The motor of a benchtop centrifuge stands on three rubber buffers, and this part joins them. The motor's axis is the datum.

The buffers are 40 mm across and stand 105 mm out, one straight to the rear and the others at 120°. Each has an M8 stud rising 20 mm from its top face, and a stiffness of 550 N/mm upright. The motor's foot is 120 mm across, with four M6 threads, 14 mm deep, on a 90 mm circle, at 45° to the rearward line. Its fins reach 70 mm out.

An imbalance sensor must sit rigidly beside the motor. Its body is 16 mm square, and its two screw holes are 26 mm apart.

Motor and rotor weigh about 14 kg and run up to 4,000 rpm through a resonance. The rubber alone should decide how they sway.

The base lies 20 mm below the buffers' tops. Keep behind a circuit board's edge 78 mm forward, and inside posts at 145 mm radius. We build 1,000 a year.

If the rubber is to decide the sway, the plate has to be far stiffer than the buffers. From the motor's edge to a buffer's centre is 45 mm. An arm 40 mm wide and 10 mm thick gives 3 x 210,000 x 3,333/45³ = 23,000 N/mm there, about 40 times the buffer's 550.

So the flange is laser-cut from 10 mm mild steel: a disc of 128 mm with three arms as wide as the buffers. The thickness also leaves 10 mm of each stud above the plate, enough for an M8 lock nut 9.2 mm high. The arms end at 125 mm radius, inside the posts, and stay 5.5 mm behind the circuit board.

Four 6.6 mm holes take the motor's screws from below, and there is a 60 mm opening in the middle. A tab on one side carries the sensor on two M3 threads, 82 mm from the axis, so that its body clears the fins by 4 mm. Being part of the same plate, it shakes with the motor. The finish is zinc.

CAD program (CadQuery, mm):

```python
"""Motor flange. Joins the motor to its three buffers"""

import cadquery as cq

BUFFER_R = 105
BUFFER_D = 40
FLANGE_T = 10
MOTOR_R = 60
MOTOR_SCREW_R = 45
SENSOR, SENSOR_SCREWS = (0, -82), [(-13, 0), (13, 0)]

flange = cq.Workplane("XY").circle(MOTOR_R + 4).extrude(FLANGE_T)

arm = (
    cq.Workplane("XY")
    .center(BUFFER_R / 2, 0)
    .slot2D(BUFFER_R + BUFFER_D, BUFFER_D)
    .extrude(FLANGE_T)
)
for angle in (0, 120, 240):
    flange = flange.union(arm.rotate((0, 0, 0), (0, 0, 1), angle))

# Sensor pad: rounded outer corners, inner end buried in the motor disc
pad = (
    cq.Workplane("XY")
    .center(SENSOR[0], SENSOR[1] + 9)
    .rect(42, 36 + 18)
    .extrude(FLANGE_T)
    .edges("|Z")
    .edges("<Y")
    .fillet(5)
)

result = (
    flange.union(pad)
    .faces(">Z")
    .workplane(origin=(0, 0, FLANGE_T))
    .polarArray(BUFFER_R, 0, 360, 3)
    .hole(9)
    .polarArray(MOTOR_SCREW_R, 45, 360, 4)
    .hole(6.6)
    .pushPoints([(0, 0)])
    .hole(60)
    .pushPoints([(SENSOR[0] + x, SENSOR[1] + y) for x, y in SENSOR_SCREWS])
    .hole(3)
)
```
